Please design the grip by which users open and shut the lid of a laboratory slide stainer, many times a day and often in wet gloves.

It sits on the lid's front, a flat 5 mm acrylic sheet 95 mm tall that leans forward 3 degrees. Its middle is on the lid's centreline, 49 mm below the top of the flat. Both sides of the sheet can be reached during assembly.

The lid takes up to 25 N at the grip, mostly along the sheet, upward to open and downward to shut. One hand must do it.

Drawers open below, and users lift baths straight up out of them. Keep the grip within 290 mm left and 150 mm right of the centreline, and within 95 mm of the sheet. Drips of ethanol, xylene and stain reach it, and it is wiped clean. Quantity: 200 a year.

One hand has to pull with up to 25 N, so I use a plain bow bent from 8 mm stainless 304 rod and polished. It stands the solvents and has no joints to trap stain.

The legs are 96 mm apart, which leaves 88 mm between them for four fingers. The rod's axis stands 26 mm off the sheet, so there are 22 mm behind it for a gloved finger.

Two M4 screws come through the acrylic from inside into the ends of the legs. The 8 mm rod leaves 2 mm of wall around each thread. Pulled upward, each leg tips about the edge of its foot and loads its screw with 12.5 x 26 / 4 = 81 N, which an M4 carries easily.

The bends have a 12 mm radius at the axis, 8 mm inside, equal to the rod's diameter. That leaves 14 mm of straight leg, and the drilled holes end within it.

CAD program (OpenSCAD, mm):

```openscad
// Handle. The origin lies midway between the feet, on the sheet's outer face;
// x runs across the lid, y up the sheet and z away from it.

$fn = 96;

SIDES = [-1, 1];
HANDLE_L = 96;
HANDLE_H = 26;
HANDLE_D = 8;
HANDLE_R = 12;
HANDLE_THREAD = 8;
PITCH = 0.7;  // M4
eps = 0.01;

module rods(d, length) {
    for (s = SIDES)
        translate([s * HANDLE_L / 2, 0, -eps])
            cylinder(d = d, h = length + eps);
}

module bent(l, h, r, d) {
    // legs and their bends
    for (s = SIDES)
        scale([s, 1, 1]) {
            translate([l / 2, 0, 0])
                cylinder(d = d, h = h - r + eps);
            translate([l / 2 - r, 0, h - r])
                rotate([90, 0, 0])
                    rotate_extrude(angle = 90)
                        translate([r, 0])
                            circle(d = d);
        }

    // grip
    translate([0, 0, h])
        rotate([0, 90, 0])
            cylinder(d = d, h = l - 2 * r + 2 * eps, center = true);
}

difference() {
    bent(HANDLE_L, HANDLE_H, HANDLE_R, HANDLE_D);
    rods(4, HANDLE_THREAD);
    rods(4 - PITCH, HANDLE_THREAD + 2 * PITCH);
}
```
